A tall steel post stands on a foot plate and steadies the top of a blank being carved. Its rear corner needs stiffening on both sides.

Take the corner between the post's rear face and the plate's top as datum; the two meet at 90 degrees.

- The post is a 180 mm wide tube with 6 mm walls, welded to the plate all round.
- The plate runs 75 mm behind it.
- The stiffeners are centred 68 mm to each side of the post's middle.
- Screw heads of 18 mm stand 32 mm behind the tube: one in the middle, and one 90 mm to each side. All must stay reachable.
- Bending at the foot: 500 N of thrust at 290 mm plus 100 N at 1,060 mm, about 250 Nm in all.
- Two per machine, 240 a year. Hands come near it, so no sharp edges.

Even if the two stiffeners took all 250 Nm and the tube none, each would carry 125 Nm. On an 8 mm plate with 62 mm of contact at the foot, that is about 25 MPa, so S235 is plenty and welds readily to the post. It is cut flat by laser and tumbled to break its edges.

The shape is a tall triangle, 68 mm along the foot and 290 mm up the tube, which spreads its push along the 6 mm wall. It stops 7 mm short of the plate's edge, leaving room for a weld round the toe.

The inner corner is clipped by 6 mm to clear the weld between tube and plate. The toe is 6 mm high and the top 3 mm wide, so neither end runs out to a thin point that would burn away in welding. At 8 mm thick it stands 9 mm clear of the outer screw heads.

The model, in OpenSCAD:

```openscad
// Gusset.

$fn = 96;

GUSSET_OUT = 68;
GUSSET_H = 290;
GUSSET_T = 8;
GUSSET_LAND = 6;

rotate([90, 0, 0])
    linear_extrude(GUSSET_T, center = true)
        polygon([
            [0, GUSSET_LAND],
            [GUSSET_LAND, 0],
            [GUSSET_OUT, 0],
            [GUSSET_OUT, GUSSET_LAND],
            [GUSSET_LAND / 2, GUSSET_H],
            [0, GUSSET_H]
        ]);
```
